The flight controller of a drone must be kept from the frame's vibration. It needs a small platform above the hub's upper plate. Datum: hub centre, y rearward, mm.

The platform rests on four foam blocks, 10 x 10 and 8 high, stuck to the plate at (±22, ±48). On top, the controller is taped down: 40 x 56, 40 g, centred at (0, -12). Six signal leads come up from below around (0, 44) and plug into its rear face at y = 16, between x = -10 and 10.

Four arm-pivot screws with 4.75 mm heads lie on the plate under the platform, at (±21.5, ±37.2). They must come out without moving the controller's platform. A radio receiver stands alongside, its face at x = 29 from y = 41 to 81.

Landings reach 3 g. Build 3,000 a year.

At 3 g the controller presses with only 1.2 N, so the platform needs flatness and bonding area more than strength. Phenolic laminate 2 mm thick gives both, and is drilled and routed from sheet without tooling of its own.

The outline is 56 by 116 mm. It just covers the four foam blocks and stays 1 mm clear of the receiver. Between the blocks the sides draw in to 50 mm, still wider than the controller.

A window of 32 by 14 mm at y = 44 lets the six leads rise behind the controller, with room for them to bend forward into their sockets. Over each pivot screw is a slot of 5 by 9 mm, wide enough for the 4.75 mm head, so key and screw both pass the platform. At the front pair the controller overlaps the head by 0.9 mm, so it must first be eased off its tape. Four narrow slots, 12 by 2.6 mm, stand near the long edges.

CAD program (FreeCAD, mm):

```python
"""Deck."""

import math

import FreeCAD as App
import Part
from FreeCAD import Vector

PLATE = 2
ARMS = {"left": 0, "rear left": 60, "rear right": 120, "right": 180, "front right": 240, "front left": 300}
FOLD_WAY = {"rear left": -1, "rear right": 1, "front right": -1, "front left": 1}
PIVOT_R = 43
DECK = [(25, 14), (28, 18), (28, 52), (23, 58), (14, 58), (11, 55)]
DECK_WINDOW, DECK_WINDOW_Y = [(16, 4), (13, 7)], 44
DECK_SLOT, DECK_SLOT_AT = (12, 2.6), (23, 23.5)


def four_sides(quarter):
    """An outline that is symmetric about both axes."""
    half = quarter + [(-x, y) for x, y in quarter[::-1]]
    return half + [(-x, -y) for x, y in half]


def pair(x, y):
    return [(x, y), (x, -y)]


def four(x, y):
    return pair(x, y) + pair(-x, y)


PIVOT_HOLES = [
    (PIVOT_R * math.cos(math.radians(ARMS[arm])), PIVOT_R * math.sin(math.radians(ARMS[arm])))
    for arm in FOLD_WAY
]


def outline(points, radius):
    """A polygon with its corners rounded."""
    corners = [Vector(x, y, 0) for x, y in points]
    arcs = []
    for i, corner in enumerate(corners):
        to_last = (corners[i - 1] - corner).normalize()
        to_next = (corners[(i + 1) % len(corners)] - corner).normalize()
        half_angle = to_last.getAngle(to_next) / 2
        setback = radius / math.tan(half_angle)
        inward = (to_last + to_next).normalize()
        arcs.append((
            corner + to_last * setback,
            corner + inward * (radius / math.sin(half_angle) - radius),
            corner + to_next * setback,
        ))
    edges = []
    for i, (start, middle, end) in enumerate(arcs):
        edges.append(Part.Arc(start, middle, end).toShape())
        edges.append(Part.LineSegment(end, arcs[(i + 1) % len(arcs)][0]).toShape())
    return Part.Face(Part.Wire(edges))


def slot(length, width, x, y):
    """A slot along y, centred on (x, y)."""
    r = width / 2
    h = length / 2 - r
    return Part.Face(Part.Wire([
        Part.LineSegment(Vector(x + r, y - h, 0), Vector(x + r, y + h, 0)).toShape(),
        Part.Arc(Vector(x + r, y + h, 0), Vector(x, y + h + r, 0), Vector(x - r, y + h, 0)).toShape(),
        Part.LineSegment(Vector(x - r, y + h, 0), Vector(x - r, y - h, 0)).toShape(),
        Part.Arc(Vector(x - r, y - h, 0), Vector(x, y - h - r, 0), Vector(x + r, y - h, 0)).toShape(),
    ]))


up = Vector(0, 0, PLATE)
deck = outline(four_sides(DECK), 2).extrude(up)
openings = [outline(four_sides(DECK_WINDOW), 2).translated(Vector(0, DECK_WINDOW_Y, 0))]
openings += [slot(9, 5, x, y) for x, y in PIVOT_HOLES]  # a key reaches the pivot screws
openings += [slot(*DECK_SLOT, x, y) for x, y in four(*DECK_SLOT_AT)]
deck = deck.cut([opening.extrude(up) for opening in openings])

result = deck
Part.show(result)
```
